Please design the piece that closes the joint between an air cylinder's rod and the lifting head of a wafer aligner. The rod is upright with an M4 thread. A nut on it carries the head's aluminium lug, which is 4 mm thick and 10 mm wide, with a 4.5 mm hole. Your piece clamps the lug from above.

Datum: the lug's top face, on the rod's axis. The rod ends 5 mm above it. With the head down, a fixed wall stands 7 mm from the axis on one side, up to 26 mm high. On another side a round housing, taller than that, stands 17 mm from the axis. The fitter tightens the joint in this position, to about 0.5 N m. The wafer is 69 mm above the datum.

On the down stroke the rod pulls with up to 26 N. Clean room, wiped with alcohol. 60 a year.

The clamp is easy; reaching it is the problem. A plain M4 nut would sit beside the 26 mm wall, where a spanner has little room to swing. I make the nut a column 38 mm tall and put a 2 mm cross hole 4 mm below its top. A bar through it turns at 34 mm, clear above the wall. The hole goes right through, so the bar can be pulled out and put in from the other side when it meets the housing.

The diameter is 7 mm, which stays on the 10 mm lug and leaves a ring of 22.6 mm² round its hole. At 0.5 N m the thread clamps with about 625 N (0.5 / (0.2 x 0.004)), or 28 MPa on the aluminium, far above the 26 N pull.

The M4 thread is 7 mm deep, so the rod's 5 mm never bottoms. The material is 303 drawn bar: sawn, faced, tapped and cross-drilled in a jig, then passivated. The bar's own surface serves as the outside.

The model, in CadQuery:

```python
"""Rod cap."""

import cadquery as cq

PITCH = {2: 0.4, 2.5: 0.45, 3: 0.5, 4: 0.7, 5: 0.8, 8: 1}

RAM_ROD_D = 4
END_THREAD = 7  # depth of the thread in the cap's lower end
ROD_HEAD_D = 7
TOMMY_D, TOMMY_DROP = 2, 4  # the cross hole by which the cap is tightened: its diameter, and how far it lies below the top
ROD_CAP_TOP = 200
HOUSING_LUG_Z = (158, 162)  # clamped on the cylinder's rod between a nut and the rod cap

top = ROD_CAP_TOP - HOUSING_LUG_Z[1]

barrel = cq.Workplane("XY").circle(ROD_HEAD_D / 2).extrude(top).faces(">Z").edges().chamfer(0.4)

end_thread = (
    cq.Workplane("XY")
    .circle(RAM_ROD_D / 2)
    .extrude(END_THREAD)
    .union(
        cq.Workplane("XY")
        .circle((RAM_ROD_D - PITCH[RAM_ROD_D]) / 2)
        .extrude(END_THREAD + 2 * PITCH[RAM_ROD_D])
    )
)

tommy_hole = (
    cq.Workplane("YZ", origin=(0, 0, top - TOMMY_DROP))
    .circle(TOMMY_D / 2)
    .extrude(ROD_HEAD_D, both=True)
)

result = barrel.cut(end_thread).cut(tommy_hole)
```
